Upright on the left of a cabinet's front opening, to which front panels are fixed. Datum: middle of the opening, frame's front face, opening's floor.

- Welded to a leg whose inner side lies 242.5 mm left of the middle and reaches 25 mm back. The opening is 950 mm high.
- The panels' backs lie 22 mm behind the frame's front.
- M5 fixings 232.55 mm left of the middle: a control strip at heights 889 and 925 mm, taken off for service, and spare places at 8 and 258 mm.
- Three cross bars, 25 mm high and 5 mm thick, are welded on at heights 279, 565 and 866 mm. Their ends lie 222.5 mm left of the middle and their fronts on the panel plane.
- Load: half of 5 kg of panels and cards, and 50 N pushes on buttons.
- 30 a year.

The rail needs a face on the panel plane for the screws and a second face, square to it, for the ends of the cross bars. A 20 x 20 x 3 mm steel angle has both, so it is sawn from stock to 946 mm, which leaves 2 mm free at each end of the opening.

One flange faces forward and fills the 20 mm between the leg and the bars' ends; its edge is welded to the leg. The other runs back from the heel, so each 5 mm bar butts against a flange 20 mm deep.

The holes lie 10.05 mm from the heel. The two spare places are tapped M5 straight into the 3 mm wall. The strip's two are 6.4 mm holes for pressed-in clinch nuts: the strip comes off for service, and a worn nut can be replaced.

The model, in OpenSCAD:

```openscad
// Left rack rail.

$fn = 96;

SIDES = [-1, 1];
CLINCH_HOLE = 6.4;  // M5
WIDTH = 535;
TUBE = 25;
SPAN_X = WIDTH - 2 * TUBE;
RACK_HOLES = 465.1;
RACK_ANGLE = 20;
RACK_T = 3;
RACK_Z = [147, 1093];
SPARE_HOLE_Z = [153, 403];
MODULE_Z = 409;
ROW_H = 301;
STRIP_H = 82;
STRIP_MID = MODULE_Z + 2 * ROW_H + STRIP_H / 2;
STRIP_SCREW_Z = 18;
STRIP_NUT_Z = [for (s = SIDES) STRIP_MID + s * STRIP_SCREW_Z];
eps = 0.01;

module rack_holes(d, side, heights) {
    x = side * (RACK_HOLES / 2 - SPAN_X / 2 + RACK_ANGLE);
    for (z = heights)
        translate([x, RACK_T + eps, z - RACK_Z[0]])
            rotate([90, 0, 0])
                cylinder(d = d, h = RACK_T + 2 * eps);
}

// An angle along z from its heel; the front flange runs out to the leg.
// The origin is the heel's lower end: 222.5 left of the opening's middle, 22 behind the frame's front and 2 over the opening's floor.
// The heights among the constants count from the ground, 145 under that floor.
module rack_rail(side) {
    long = RACK_Z[1] - RACK_Z[0];
    difference() {
        linear_extrude(height = long) {
            translate([side * RACK_ANGLE / 2, RACK_T / 2])
                square([RACK_ANGLE, RACK_T], center = true);
            translate([side * RACK_T / 2, RACK_ANGLE / 2])
                square([RACK_T, RACK_ANGLE], center = true);
        }
        rack_holes(5, side, SPARE_HOLE_Z);  // M5
        rack_holes(CLINCH_HOLE, side, STRIP_NUT_Z);
    }
}

rack_rail(-1);
```
